Each 10 kV connection of a cast-resin transformer needs a threaded metal terminal, cast into the top of the block. Heights count from the face that the cable lug lies on.

- An M8 x 20 bolt clamps a lug with an 8.4 mm hole, through a 2 mm washer and a spring washer, at 15 N·m. At least 12 mm of thread must engage, and no resin may lie in the clamped stack.
- The resin ends 1 mm below the face, in a collar 16 mm across and 2 mm high. Below that is a boss about 25 mm across. The collar needs at least 1.2 mm of resin round the metal.
- The link can pull 500 N sideways at the lug.
- A 1 mm² lead is soldered on 27.5 mm below the face.
- No liquid resin may reach the thread.
- 6,000 a year.

Fifteen newton metres on an M8 is about 9.4 kN of clamping. A face 16 mm across leaves some 131 mm² round the lug's hole, so 72 MPa, which brass carries. It is turned from free-cutting bar, knurled, and nickel-plated for the lug.

The face is as wide as the collar, so the body is necked to 13 mm from 1 to 6 mm down. That leaves a 1.5 mm ring of resin under a 1 mm head, which caps the collar. With 500 N acting about 2 mm above the face, the neck sees 4 N·m, some 22 MPa round the threaded hole.

Below the neck the knurled 16 mm body takes the torque, and a groove 2 mm wide and 0.7 mm deep holds it against pulling. The hole is blind: thread to 19.5 mm, drilled to 21.5 mm in a 26 mm body. A 5 mm stub, 3 mm long, puts the solder joint at 27.5 mm.

The model, in CadQuery:

```python
"""Primary insert."""

import cadquery as cq

PRIMARY_INSERT = dict(
    d=16,
    length=26,
    thread=8,
    pitch=1.25,
    tapped=19.5,
    drill=6.8,
    drilled=21.5,
    neck=(13, 1, 6),  # neck: across, from, to; the head caps the collar
    tail=(5, 3),
)
ANCHOR_W = 2
ANCHOR_DEPTH = 0.7
ANCHOR_LAND = 2
EDGE_BREAK = 0.3
size = PRIMARY_INSERT

across, top, bottom = size["neck"]
neck = (
    cq.Workplane("XY", origin=(0, 0, -bottom))
    .circle(size["d"] / 2)
    .circle(across / 2)
    .extrude(bottom - top)
)
anchor = (
    cq.Workplane("XY", origin=(0, 0, ANCHOR_LAND - size["length"]))
    .circle(size["d"] / 2)
    .circle(size["d"] / 2 - ANCHOR_DEPTH)
    .extrude(ANCHOR_W)
)

# the rims of the face and of the knurled body are broken; the head's underside, the groove and the stub stay sharp
result = (
    cq.Workplane("XY")
    .circle(size["d"] / 2)
    .extrude(-size["length"])
    .cut(neck)
    .edges(cq.selectors.RadiusNthSelector(-1))
    .filter(lambda e: abs(e.Center().z + top) > 0.01)
    .chamfer(EDGE_BREAK)
    .faces("<Z")
    .workplane()
    .circle(size["tail"][0] / 2)
    .extrude(size["tail"][1])
    .cut(anchor)
    .faces(">Z")
    .workplane(origin=(0, 0, 0))
    .cboreHole(size["drill"], size["thread"], size["tapped"], size["drilled"])
)
```
